The outer arm of a robot is an open cast channel that twists too easily. This plate closes part of it.

Datum is the elbow axis, x along the arm. The plate lies on two rails, 10 mm wide, centred at y ±53, and may be screwed to them. It has the room from x 199.5 to 346, and 66 mm either side. The channel's floor, 8 mm thick, lies 60 mm below the rails' tops. A swing at full torque twists the arm with about 180 N m.

A Ø26 hub turns up through the plate at x 247.5, y 0, and can be shifted 2 mm either way along x. It carries a Ø126 wheel whose underside runs 7 mm above the rails. A belt's jack screw and lock nut lie on the centre line at x 316 to 326, 55 mm below the rails, and must be turned with a spanner from above. 1,000 a year.

As the lid of a box the plate works in shear: 180 N m / (2 x 0.106 x 0.067 m²) = 12.7 N/mm along each rail. Over 145 mm that is 1.8 kN, or about 300 N lengthwise for each of six M5 screws a side. The plate's ends are free, so the screws must also keep it from turning in its own plane: 1.84 kN x 106 mm = 195 N m. That loads the four end screws, 65 mm from the middle, crosswise with 195,000 x 65 / 23,660 = 540 N, or about 620 N in all. Tightened to 6 kN, a screw holds 900 N by friction at 0.15.

At 5 mm thick the plate takes the countersunk heads fully. They have to be flush, because the wheel runs only 2 mm above it. Aluminium sheet keeps the arm light. The outline, 145 x 122 mm, is laser cut; the screw holes are drilled and countersunk in a jig, and the plate is anodised.

A 34 x 30 mm slot leaves the hub 2 mm all round at either end of its shift. The spanner window, 18 x 76 mm, lies just ahead of the wheel. It leaves strips of 23 mm at the sides, the plate's weakest place in shear.

The model, in build123d:

```python
"""Deck plate."""

import math
from build123d import *

OUTER_REACH = 450
CLEAR = {3: 3.4, 4: 4.5, 5: 5.5, 6: 6.6, 8: 9, 10: 11, 12: 14}
SUNK_HEAD = 2.24


def pairs(*places):
    """Each place and its mirror image across the first axis."""
    return [(u, side * v) for u, v in places for side in (-1, 1)]


BELT_PITCH = 5
PINION_TEETH = 20
SPLINE_TEETH = 60
LONG_BELT = 610


def span(belt, small, large):
    """Centre distance that a belt of this pitch length gives."""
    step = (large - small) * BELT_PITCH / math.tau
    distance = belt / 2
    for _ in range(40):
        wrap = math.asin(step / distance)
        distance = (belt - (small + large) * BELT_PITCH / 2 - 2 * wrap * step) / (2 * math.cos(wrap))
    return distance


COUNTER_X = OUTER_REACH - span(LONG_BELT, PINION_TEETH, SPLINE_TEETH)
LEDGE = 2.5
RAIL_Y = 53
TOWERS = [(129, 140), (167, 197)]  # where the rails stand higher, along x; the plate begins past the second place
SLIDE_HALF = 62
SLIDE_TRAVEL = 4
WHEEL_HUB_D = 26
JACK_WINDOW_X = COUNTER_X + 74
JACK_WINDOW = (18, 76)
CARRIER_REAR = -104
LID_T, LID_X, LID_OPENING = 5, (TOWERS[-1][1] + LEDGE + 0.5, OUTER_REACH + CARRIER_REAR - 1), WHEEL_HUB_D + 4
LID_HOLES = pairs(*[(LID_X[0] + 8 + 26 * k, RAIL_Y) for k in range(6)])
AXIS = [(0, 0)]


def prism(sketch, z0, z1, at=AXIS, on=Plane.XY, taper=0, mode=Mode.ADD):
    faces = [on.location * Pos(u, v, z0) * face for u, v in at for face in sketch.faces()]
    extrude(faces, z1 - z0, dir=on.z_dir, taper=taper, mode=mode)


def pocket(sketch, z0, z1, at=AXIS, on=Plane.XY):
    prism(sketch, z0, z1, at, on, mode=Mode.SUBTRACT)


def outline(corners):
    """A sketch through corners u, v, with a radius where a third number is given."""
    points = [c[:2] for c in corners]
    clockwise = sum(a[0] * b[1] - b[0] * a[1] for a, b in zip(points, points[1:] + points[:1])) < 0
    with BuildSketch() as sketch:
        Polygon(*(points[::-1] if clockwise else points), align=None)
        for u, v, r in (c for c in corners if c[2:] and c[2]):
            fillet(sketch.vertices().sort_by_distance((u, v, 0))[0], r)
    return sketch.sketch


def panel(length, width, r=0):
    return outline([(a * length / 2, b * width / 2, r) for a, b in ((-1, -1), (1, -1), (1, 1), (-1, 1))])


def slot(length, width, angle=0):
    with BuildSketch() as sketch:
        SlotOverall(length, width, rotation=angle)
    return sketch.sketch


def countersunk(size, z, at):
    with Locations(*[(x, y, z) for x, y in at]):
        CounterSinkHole(CLEAR[size] / 2, SUNK_HEAD * size / 2, counter_sink_angle=90)


rear, front = LID_X
with BuildPart() as plate:
    prism(panel(front - rear, 2 * SLIDE_HALF - 2, 3), 0, LID_T, [((rear + front) / 2, 0)])
    pocket(slot(LID_OPENING + SLIDE_TRAVEL, LID_OPENING), 0, LID_T, [(COUNTER_X, 0)])
    pocket(panel(*JACK_WINDOW, 6), 0, LID_T, [(JACK_WINDOW_X, 0)])
    countersunk(5, LID_T, LID_HOLES)

result = plate.part
```
